Joins two cross tubes and a brace to one leg of a drone's landing gear. Datum: leg axis z, measured from the skid's axis; x points to the neighbouring leg.
- Leg: tube 22 outside, running through.
- Cross tubes: 18 outside, along x at z = 118 and 174, ends 13 mm from the leg's axis. All tubes are bonded.
- Brace: a flat bar held by an M4 bolt along x at z = 203. It lies 14 mm from the leg's axis, on the cross tubes' side at two legs and on the far side at the other two, with the nut opposite. One part must serve all four.
- Free length on the leg: z from 87 to 262.
- Load: 160 N along the brace in a 3 g landing; the bolt also passes through the leg.
- Rain, sun and pond spray. 160 are needed a year.

Three tubes and a bolt meet here in fixed places, and 160 a year does not justify a mould. Printed PA12 gives the whole joint in one piece.

A sleeve 27 mm across runs from z = 94 to 212. It sets both cross tubes and the brace bolt in line, so the legs come out alike. The bolt clocks the tee on the leg while the glue cures, and afterwards carries the brace's 160 N largely into the metal tube.

The sockets are 0.3 mm larger than their tubes, for glue and for the scatter of printing, with a lead-in at one end of each. That leaves walls of about 2.35 mm. The cross tubes sit 17 mm deep, on a floor that stays clear of the leg's bore.

At z = 203 a 10 mm boss reaches 14 mm out on both sides. Brace and nut can then change places when the tee is turned round.

The model, in FreeCAD:

```python
"""Rung tee."""

import FreeCAD as App
import Part
from FreeCAD import Vector

CLOSE_M4 = 4.2
GLUE_GAP = 0.3
LEG_D = 22
RUNG_D = 18
SLEEVE_D, BRANCH_D = 27, 23
LEG_BOSS = 14
RUNGS, RUNG_SEAT = (118, 174), 13
BRACE_AT = 203


def at(point, axis=(0, 0, 1)):
    """The place at a point, with z along an axis."""
    return App.Placement(Vector(point), App.Rotation(Vector(0, 0, 1), Vector(axis)))


def rod(d, a, b):
    """A round boss or hole from a to b."""
    way = Vector(b) - Vector(a)
    return Part.makeCylinder(d / 2, way.Length, Vector(a), way)


def spun(profile):
    """A half section (radius, z), revolved about z."""
    points = [Vector(0, r, z) for r, z in profile]
    face = Part.Face(Part.makePolygon(points + points[:1]))
    return face.revolve(Vector(0, 0, 0), Vector(0, 0, 1), 360)


def socket(d, floor, mouth):
    """A socket for a tube of diameter d, with a lead-in at its mouth."""
    way = Vector(mouth) - Vector(floor)
    r, depth = (d + GLUE_GAP) / 2, way.Length
    shape = spun([(0, 0), (r, 0), (r, depth - 0.6), (r + 0.6, depth), (0, depth)])
    return shape.transformed(at(floor, way).toMatrix())


low, high = RUNGS[0] - 24, BRACE_AT + 9
tee = spun([(0, low), (SLEEVE_D / 2 - 0.6, low), (SLEEVE_D / 2, low + 3), (SLEEVE_D / 2, high - 3), (SLEEVE_D / 2 - 0.6, high), (0, high)])
for z in RUNGS:
    tee = tee.fuse(rod(BRANCH_D, (0, 0, z), (30, 0, z)))
    tee = tee.cut(socket(RUNG_D, (RUNG_SEAT, 0, z), (30, 0, z)))
tee = tee.fuse(rod(10, (-LEG_BOSS, 0, BRACE_AT), (LEG_BOSS, 0, BRACE_AT)))
tee = tee.cut(rod(CLOSE_M4, (-LEG_BOSS, 0, BRACE_AT), (LEG_BOSS, 0, BRACE_AT)))
tee = tee.cut(socket(LEG_D, (0, 0, high), (0, 0, low)))

result = tee.removeSplitter()
Part.show(result)
```
